Behind an underwater propeller the water should close smoothly, and a sacrificial zinc ring must be held in place yet be easy to change. This piece does both, pressing on the ring's rear face, Ø98 outside, from which all distances run aft. The propeller's M60 × 1.5 threaded boss stands 12 mm past that face; behind it lie a fixed disc, Ø52, from 15.4 to 20.4 mm, and a Ø13 screw head up to 28.4 mm, which must not be touched. It turns at 900 r/min in either direction, in sea water down to 200 m, and may be up to 60 mm long. 30 a year.

The cap carries almost no load but sits against zinc and stainless steel in sea water. Acetal does not corrode or join in the galvanic cell, and it turns easily from bar.

Outside, a 600 mm arc continues from the zinc's Ø98 and narrows toward a flat Ø50 end, 46 mm back. Inside, an M60 × 1.5 thread runs 13 mm deep to take the boss, with a relief behind it.

A Ø56 chamber to 22 mm clears the fixed disc by 2 mm a side, and a Ø20 bore to 31 mm clears the screw head. A Ø6 hole through the end lets air out and water in, so depth cannot crush the cap.

Because the propeller turns both ways, the thread could loosen in one of them. A radial M5 set screw, 6 mm from the front face, locks it on the boss. With that backed out, the cap unscrews and the zinc slides off.

The model, in CadQuery:

```python
"""Hub cap."""

import math
import cadquery as cq

HSS_POINT = 118
EDGE = 0.5


def point_length(d, angle):
    return d / 2 / math.tan(math.radians(angle / 2))


def on_arc(start, end, radius, z):
    """The radius at z of a surface that bulges from the point `start` to the point `end`."""
    half = math.dist(start, end) / 2
    reach = math.sqrt(radius ** 2 - half ** 2) / (2 * half)
    centre = (start[0] + end[0]) / 2 - reach * (end[1] - start[1]), (start[1] + end[1]) / 2 - reach * (start[0] - end[0])
    return centre[0] + math.sqrt(radius ** 2 - (z - centre[1]) ** 2)


HUB_END_R = 52.5
BOSS_THREAD = 60
RELIEF = 3
RETAINER_R = 26
HUB_TAIL_L, HUB_CAP_END_R, HUB_CAP_ARC, HUB_CAP_CORNER = 54, 25, 600, 3.5
HUB_ANODE_L = 8
HUB_CAP_L = HUB_TAIL_L - HUB_ANODE_L
HUB_CAP_R = on_arc((HUB_END_R, 0), (HUB_CAP_END_R + 3, HUB_TAIL_L - 2), HUB_CAP_ARC, HUB_ANODE_L)
HUB_CAP_THREAD_L, HUB_CAP_ROOM, FLUSH_D, HEAD_ROOM_D, HEAD_ROOM_END = 13, 22, 6, 20, 31
SET_SCREW, SET_L, SET_AT, SET_MOUTH = 5, 12, 6, 6  # locks the thread whichever way the propeller runs
SET_TOP = BOSS_THREAD / 2 + SET_L

thread_r = BOSS_THREAD / 2
relief_r = thread_r + 0.3
relief_end = HUB_CAP_THREAD_L + RELIEF + 1
room_r = RETAINER_R + 2

# the rim's chamfer runs EDGE along the chord of the outer arc
arc_end = (HUB_CAP_END_R + 3, HUB_CAP_L - 2)
chord = math.dist((HUB_CAP_R, 0), arc_end)
rim = (HUB_CAP_R + EDGE * (arc_end[0] - HUB_CAP_R) / chord, EDGE * arc_end[1] / chord)

# half section, with the thread relief and the broken edges
cap = (
    cq.Workplane("XZ")
    .moveTo(thread_r + EDGE, 0)
    .lineTo(HUB_CAP_R - EDGE, 0)
    .lineTo(*rim)
    .radiusArc(arc_end, -HUB_CAP_ARC)
    .radiusArc((HUB_CAP_END_R, HUB_CAP_L), -HUB_CAP_CORNER)
    .lineTo(FLUSH_D / 2 + EDGE, HUB_CAP_L)
    .lineTo(FLUSH_D / 2, HUB_CAP_L - EDGE)
    .lineTo(FLUSH_D / 2, HEAD_ROOM_END + point_length(HEAD_ROOM_D - FLUSH_D, HSS_POINT))
    .lineTo(HEAD_ROOM_D / 2, HEAD_ROOM_END)
    .lineTo(HEAD_ROOM_D / 2, HUB_CAP_ROOM + EDGE)
    .lineTo(HEAD_ROOM_D / 2 + EDGE, HUB_CAP_ROOM)
    .lineTo(room_r, HUB_CAP_ROOM)
    .lineTo(room_r, relief_end + EDGE)
    .lineTo(room_r + EDGE, relief_end)
    .lineTo(relief_r, relief_end)
    .lineTo(relief_r, HUB_CAP_THREAD_L)
    .lineTo(thread_r, HUB_CAP_THREAD_L)
    .lineTo(thread_r, EDGE)
    .close()
    .revolve(360, (0, 0, 0), (0, 1, 0))
)

# set screw hole and its mouth
set_plane = cq.Workplane("YZ", origin=(SET_TOP + 1, 0, SET_AT))
cap = cap.cut(set_plane.circle(SET_SCREW / 2).extrude(-(SET_L + 3)))
cap = cap.cut(set_plane.circle(SET_MOUTH / 2).extrude(10))

result = cap
```
